The only piece of a massage robot that touches the client is a soft cap on the end of its percussion barrel.
- Barrel end as datum: a rigid ring, 39 mm across, stands 6 mm out from it.
- Behind the ring is a groove 35 mm across, 2.5 mm wide at the floor and 4.5 at the rim; from there a 39 mm land runs on until 10 mm behind the datum, where the barrel is 42.4 mm across.
- A steel striker, 14 mm across, ends 10 mm out from the datum and hits the cap's inside up to 20 times a second.
- Pressure on the body: up to 100 N.
- It goes on and comes off by hand and is washed after clients, with oils and disinfectant about.
- At least 100 a year, plus replacements.

Skin contact, washing and constant flexing point to silicone, pressed in a small mould. The cap is stripped off the core over its own bead, much as the user peels it off.

The bead is the fastening. It hooks 2 mm behind the ring with a square face, so blows don't walk it off, and slopes on the other side. Its 34.2 mm bore stretches by 14 % to pass the 39 mm ring. All gripping bores are 0.8 mm smaller than what they sit on, so the cap stays snug.

The striker rests on a floor 4 mm thick, which carries the blow to the skin. The face is flat over 22 mm and falls away towards a 43 mm outside, with a rounded edge. If only the flat part touched, 100 N would press with 0.26 MPa. The side wall is 2.4 mm, thin enough to peel.

CAD program (build123d, mm):

```python
"""Soft tip. Its bead is stretched over the nose ring and hooks behind it with a square face; to be washed, it is peeled off from one side.
The barrel's end is at z = -175 (NOSE_Z), and the client is toward -z."""

from build123d import *

SENSOR_H = 35
BRACKET_H = 20
BARREL_L = 110
NOSE_D, NOSE_L, NOSE_RIM, NOSE_GROOVE = 35, 10, 39, (2.5, 4.5)  # the soft tip's bead lies in a groove behind the nose ring: its width at the floor and at the rim
NOSE_RING = 6
TIP_D, TIP_L, TIP_DOME = 43, 21, 3
TIP_STRETCH = 0.8  # the tip's bores are this much smaller than nose and ring
BRACKET_Z = -SENSOR_H - BRACKET_H
NOSE_Z = BRACKET_Z - BARREL_L - NOSE_L


def turned(outline, mode=Mode.ADD):
    """Revolves (radius, height) points about z."""
    with BuildSketch(Plane.XZ, mode=Mode.PRIVATE) as section:
        with BuildLine():
            Polyline(*outline, close=True)
        make_face()
    revolve(section.sketch, Axis.Z, mode=mode)


def nose_outline(less=0):
    """From the nose ring upward: the groove, its sloping flank, and the land."""
    floor, land = (NOSE_D - less) / 2, (NOSE_RIM - less) / 2
    return [(floor, NOSE_Z), (floor, NOSE_Z + NOSE_GROOVE[0]), (land, NOSE_Z + NOSE_GROOVE[1]), (land, NOSE_Z + NOSE_L)]


TIP_FLOOR = NOSE_Z - NOSE_RING - 4

top, bore = NOSE_Z + NOSE_L, (NOSE_RIM - TIP_STRETCH) / 2
with BuildPart() as tip:
    turned([(0, top - TIP_L - TIP_DOME), (11, top - TIP_L - TIP_DOME), (TIP_D / 2 - 5, top - TIP_L), (TIP_D / 2, top - TIP_L), (TIP_D / 2, top),
            *nose_outline(TIP_STRETCH)[::-1], (bore, NOSE_Z), (bore, TIP_FLOOR + 1.5), (14, TIP_FLOOR + 1.5), (11, TIP_FLOOR), (0, TIP_FLOOR)])
    fillet(tip.edges().filter_by(GeomType.CIRCLE).sort_by(SortBy.RADIUS)[-2:].sort_by(Axis.Z)[0], 2)

result = tip.part
```
